We need the main body of an indoor 12 kV circuit breaker's frame. It covers the mechanism and carries three poles behind it. Datum: the breaker's middle (x), the front cover's face (y) and the wheels' lowest line (z).

- Frame: top at z 485, standing on the truck at z 48, rear at y 406. Side plates' outer faces at x ±284; other covers begin at x ±294.
- Poles: axes at x −210, 0 and 210, y 315; feet at z 117, each on four M10 on a 112 mm square. A 48 mm drive rod passes down each axis, with cooling air rising beside it.
- Main shaft: y 157, z 170, in housings of 37 mm radius.
- Live metal begins at y 267; its lower front corner, at z 256, has a 19 mm radius. Keep earthed metal 90 mm away.
- Roof (x, y): M4 cover screws (±250, 13), M6 shield screws (0 and ±240, 85), M32 cable elbow (−120, 44).
- Deck (x, y): a spare 4.5 mm hole on each side (±287, 240).

Each closed pole lifts with 2,400 N. Yearly need: 2,000.

The frame has to wrap the mechanism, stay clear of live metal and give the poles a flat deck. I laser-cut one 4 mm sheet of S235 and bend it four times into roof, back wall, slope, deck and rear skirt. No seam then lies between the deck and the wall.

The back wall stands at y 166, which leaves 267 − 166 = 101 mm to live metal. Carried straight down, it would cut into the main shaft's housings, which reach y 157 + 37 = 194. So below z 270 it slopes back to y 222 at the deck. The slope clears the housings by 1.8 mm and still leaves about 95 mm to live metal.

An 80 mm hole under each pole leaves 16 mm of air round the rod. The sheet is 586 mm wide and overhangs the side plates by 9 mm, a ledge for the outside weld. That weld breaks off for 10 mm either side of the two spare deck holes, whose rims lie only 0.75 mm from the plates. The M4 cover threads are cut in the sheet itself: 4 / 0.7 gives 5.7 turns. The shell is powder-coated with its weldment.

The part in OpenSCAD (millimetres):

```openscad
// Frame shell. Roof, back wall, slope, pole deck and rear skirt in one sheet.

$fn = 96;
eps = 0.01;

FRAME_T = 4;
RIM_X = 293;
FRAME_Y = 3;
BACK_Y = 166;
DECK_Y = 222;
REAR_Y = 406;
BASE_Z = 48;
DECK_Z = 117;
KNEE_Z = 270;
TOP_Z = 485;
UNDER_DECK = DECK_Z - FRAME_T;
UNDER_TOP = TOP_Z - FRAME_T;
DECK_HOLE = [287, 240];
TOP_SCREW_X = 250;
TOP_SCREW_Y = 13;
SHIELD_SCREWS = [for (x = [-240, 0, 240]) [x, 85]];  // x, y
CLINCH_D = 8.7;
ELBOW_X = -120;
ELBOW_Y = 44;
ELBOW_THREAD = 32;
POLE_XS = [-210, 0, 210];
POLE_Y = 315;
FOOT_PITCH = 112;
SIDES = [-1, 1];

RUNOUT = 20;  // profile beyond the sheet's two free edges, trimmed off in folded()

module discs(d, centres) {
    for (c = centres) translate(c) circle(d = d);
}

// The space under the sheet's outer face, in (y, z), with its bends rounded.
module envelope(t) {
    offset(r = 2 * t) offset(delta = -2 * t)
        offset(r = -t) offset(delta = t)
            polygon([
                [FRAME_Y - RUNOUT, TOP_Z],
                [BACK_Y, TOP_Z],
                [BACK_Y, KNEE_Z],
                [DECK_Y, DECK_Z],
                [REAR_Y, DECK_Z],
                [REAR_Y, BASE_Z - RUNOUT],
                [FRAME_Y - RUNOUT, BASE_Z - RUNOUT]
            ]);
}

// Section of a bent sheet; the inner bend radius is one thickness.
module folded(t) {
    intersection() {
        difference() {
            envelope(t);
            offset(delta = -t) envelope(t);
        }
        translate([FRAME_Y, BASE_Z])
            square([REAR_Y - FRAME_Y + RUNOUT, TOP_Z - BASE_Z + RUNOUT]);
    }
}

// Cuts the holes drawn in (x, y) through a level sheet with its underside at z.
module through_sheet(z) {
    translate([0, 0, z - eps])
        linear_extrude(height = FRAME_T + 2 * eps)
            children();
}

difference() {
    rotate([90, 0, 90])
        linear_extrude(height = 2 * RIM_X, center = true)
            folded(FRAME_T);

    through_sheet(UNDER_TOP) {
        discs(ELBOW_THREAD + 0.5, [[ELBOW_X, ELBOW_Y]]);
        discs(CLINCH_D, SHIELD_SCREWS);
        discs(4, [for (s = SIDES) [s * TOP_SCREW_X, TOP_SCREW_Y]]);
    }

    through_sheet(UNDER_DECK) {
        discs(4.5, [for (s = SIDES) [s * DECK_HOLE[0], DECK_HOLE[1]]]);
        for (x = POLE_XS) translate([x, POLE_Y]) {
            circle(r = 40);
            discs(11, [for (i = SIDES, j = SIDES) [i, j] * FOOT_PITCH / 2]);
        }
    }
}
```
